A mobile robot's base has a sheet skirt with an opening in the middle of each side. This part bridges the opening at the bottom, so that a soft safety bumper can run all round.

- Skirt walls: 2 mm sheet, ending 304 mm apart. The outer faces must run on flush.
- Datum for heights: the skirt's lower edge.
- Bumper: 20 mm high, glued on, from 1 to 21 mm.
- Door or panel above: its lower edge lies at 26 mm and needs 2 mm of air.
- Load: the bumper switches only against a firm wall. A push of 150 N at mid-span may bend the part by 1 mm at most.
- Surroundings: wet screed, paint splashes, kicks.
- Number: 600 a year.

The part has to be a flush strip 304 mm long that doesn't give when the bumper is pushed.

I cut it from 2 mm DC01, the skirt's own thickness, so that its ends butt against the skirt walls and can be welded and ground flush. The face is 24 mm high, which leaves the door its 2 mm. As drawn it doesn't back the whole bumper: the bend at its foot has an outside radius of 4 mm, so the bumper's lowest 3 mm stand up to 1.4 mm off the steel. After welding and before painting, that round must be filled flush with metal filler from 1 mm up, so that the bumper has a firm wall over its full height.

A flat strip fails. Its stiffness against a push is 24 × 2³ / 12 = 16 mm⁴, and 150 N would bend it 26 mm between its ends. So the lower edge is bent inward into a foot 14 mm deep. That raises the figure to about 660 mm⁴, allowing for the lopsided section and its round corner, and brings the bend down to 150 × 304³ / (48 × 210,000 × 660) = 0.6 mm. One bend with a 2 mm inside radius does it, with no tooling of its own.

CAD program (build123d, mm):

```python
"""Door sill."""

import math
from functools import cache
from build123d import *

SKIRT_T = 2
SILL_H, SILL_FLANGE = 24, 14  # carries the bumper past the doors
DOOR_W = 300
DOOR_GAP = 2
JAMB = DOOR_W / 2 + DOOR_GAP


def bent(points, t, r, z0, z1, plane=Plane.XY):
    """Sheet of thickness t along a middle line, bent to the inside radius r."""
    line = [Vector(p) for p in points]
    ways = [(b - a).normalized() for a, b in zip(line, line[1:])]
    lefts = [Vector(-w.Y, w.X) for w in ways]
    with BuildSketch(plane.offset(z0)) as profile:
        with BuildLine():
            for side in (t / 2, -t / 2):
                last = line[0] + lefts[0] * side
                for k in range(1, len(ways)):
                    turn = math.atan2(ways[k - 1].cross(ways[k]).Z, ways[k - 1].dot(ways[k]))
                    back = (r + t / 2) * math.tan(abs(turn) / 2)
                    start, end = line[k] - ways[k - 1] * back + lefts[k - 1] * side, line[k] + ways[k] * back + lefts[k] * side
                    Line(last, start)
                    TangentArc(start, end, tangent=ways[k - 1])
                    last = end
                Line(last, line[-1] + lefts[-1] * side)
            for point, left in ((line[0], lefts[0]), (line[-1], lefts[-1])):
                Line(point + left * t / 2, point - left * t / 2)
        make_face()
    extrude(profile.sketch, amount=z1 - z0, dir=plane.z_dir)


@cache
def make_door_sill():
    t = SKIRT_T
    with BuildPart() as p:
        bent([(-t / 2, SILL_H), (-t / 2, t / 2), (-SILL_FLANGE, t / 2)], t, t, -JAMB, JAMB, Plane.XZ)
    return p.part


result = make_door_sill()
```
